- Joins two piston rods to a slide's table and carries light tools.
- Datum: its rear face y = 0, centre x = 0, slide's mounting face z = 0 (mm).
- Table: front face from z = 12 to 20, 32 wide, with M2.5 threads at x = ±12.5, z = 14.3.
- Rods at x = ±6.25, z = 5.6. Each ends in a washer (6 across, 0.76 thick, from y = −0.06), a sleeve (3.6 across, 2.32 long) and a head (6 across, 2.3 thick).
- The rods must float 0.2 sideways and have slight end play. They pull with up to 135 N each at the end of the stroke.
- A soft plug at x = 0, z = 5.6, with a 3.8 × 2.2 head and a barbed 2 mm stem, stands 0.7 proud of the rear.
- Tools: three M3 at x = −6, 0, 6, z = 13.
- Room: z = 0 to 20, 7 deep, 34 wide.
- 2,000 a year.

The rod joints set the thickness. Each grips a web of 2.2 mm with its 2.32 mm sleeve, which leaves 0.06 mm of end play on each side. The holes are 4 mm for the 3.6 mm sleeves, so the rods can shift 0.2 mm any way. With the washer sunk behind the web and the head in front, 5.5 mm keeps the head below the front face.

The rods pull well below the table. At the stop the plate tips about the table's lower edge: 270 N × 6.4 mm over the screws' 2.3 mm lever is 750 N, or 375 N for each M2.5 screw. They can take that, and their heads are sunk 3.3 mm.

It is 6061-T6, milled from flat bar in two set-ups, 31.5 × 19 mm, and clears the mounting face by 0.5 mm. The plug's head sits in a recess 4.4 mm across and 1.5 mm deep, with room to bulge, and its barb opens out in a wider hole in front.

CAD program (FreeCAD, mm):

```python
"""Front plate."""

import math

import FreeCAD as App
import Part
from FreeCAD import Vector

overtravel = 0.3  # left between the plug and the slide's body when the slide is in
edge_break = 0.2
lead_in = 0.3
M1_6 = 1.6
M2 = 2
M2_5 = 2.5
M3 = 3
clearance_d = {M1_6: 1.8, M2: 2.3, M2_5: 2.8}
counterbore_d = {M2: 4.1, M2_5: 4.8, M3: 6}
body_l = 63  # the slide's body, whose front face the plug can meet
bore_x = 6.25
bore_z = 5.6
table_y = 1.5
table_l = 62.5
table_chamfer = 1.5
deck_z = 16.3
outer_h = 4
guide_z = deck_z - outer_h / 2
plate_y = table_y + table_l
plate_w, plate_h, plate_t, plate_z = 31.5, 19, 5.5, 0.5
plate_screw_x = 12.5
plate_head_depth = 3.3
plate_tool_xs, plate_tool_z = (-6, 0, 6), 13  # M3
washer_t = 0.76
bushing_recess_d, sleeve_hole_d, plate_web = 6.5, 4, 2.2
tip_l = 2.2
tip_stem_d = 2
tip_stem_l = 2.5
barb_groove_d, barb_groove_w = 2.7, 1.1
end_bumper_recess_d = 4.4  # with room to bulge
barb_land = tip_stem_l - barb_groove_w
end_bumper_sink = tip_l - (plate_y - body_l - overtravel)
barb_room_l = plate_t - end_bumper_sink - barb_land
sides = (-1, 1)
bore_xs = [s * bore_x for s in sides]
REAR = Vector(0, -1, 0)
FRONT = Vector(0, 1, 0)


def flat_hole(point, way, d, depth):
    """A hole sunk from the point, in a face that points that way."""
    return Part.makeCylinder(d / 2, depth, point, way * -1)


def chamfer_mouth(point, way, d, width, angle=90):
    depth = width / math.tan(math.radians(angle / 2))
    return Part.makeCone(d / 2 + width, d / 2, depth, point, way * -1)


half_w = plate_w / 2
top_z = plate_z + plate_h
outline = Part.makePolygon([
    Vector(-half_w, 0, plate_z),
    Vector(half_w, 0, plate_z),
    Vector(half_w, 0, top_z - table_chamfer),
    Vector(half_w - table_chamfer, 0, top_z),
    Vector(-half_w + table_chamfer, 0, top_z),
    Vector(-half_w, 0, top_z - table_chamfer),
    Vector(-half_w, 0, plate_z),
])
plate = Part.Face(outline).extrude(Vector(0, plate_t, 0))

holes = []
for x in bore_xs:
    front = Vector(x, plate_t, bore_z)
    holes.append(flat_hole(front, FRONT, sleeve_hole_d, plate_t))
    holes.append(flat_hole(front, FRONT, bushing_recess_d, plate_t - washer_t - plate_web))
    holes.append(chamfer_mouth(front, FRONT, bushing_recess_d, lead_in))
    holes.append(flat_hole(Vector(x, 0, bore_z), REAR, bushing_recess_d, washer_t))
for s in sides:
    front = Vector(s * plate_screw_x, plate_t, guide_z)
    holes.append(flat_hole(front, FRONT, clearance_d[M2_5], plate_t))
    holes.append(flat_hole(front, FRONT, counterbore_d[M2_5], plate_head_depth))
for x in plate_tool_xs:
    front = Vector(x, plate_t, plate_tool_z)
    holes.append(flat_hole(front, FRONT, M3, plate_t))
    holes.append(chamfer_mouth(front, FRONT, M3, edge_break))
rear = Vector(0, 0, bore_z)
holes.append(flat_hole(rear, REAR, tip_stem_d, plate_t))
holes.append(flat_hole(rear, REAR, end_bumper_recess_d, end_bumper_sink))
holes.append(flat_hole(Vector(0, plate_t, bore_z), FRONT, barb_groove_d, barb_room_l))

for hole in holes:
    plate = plate.cut(hole)

result = plate.removeSplitter()
Part.show(result)
```
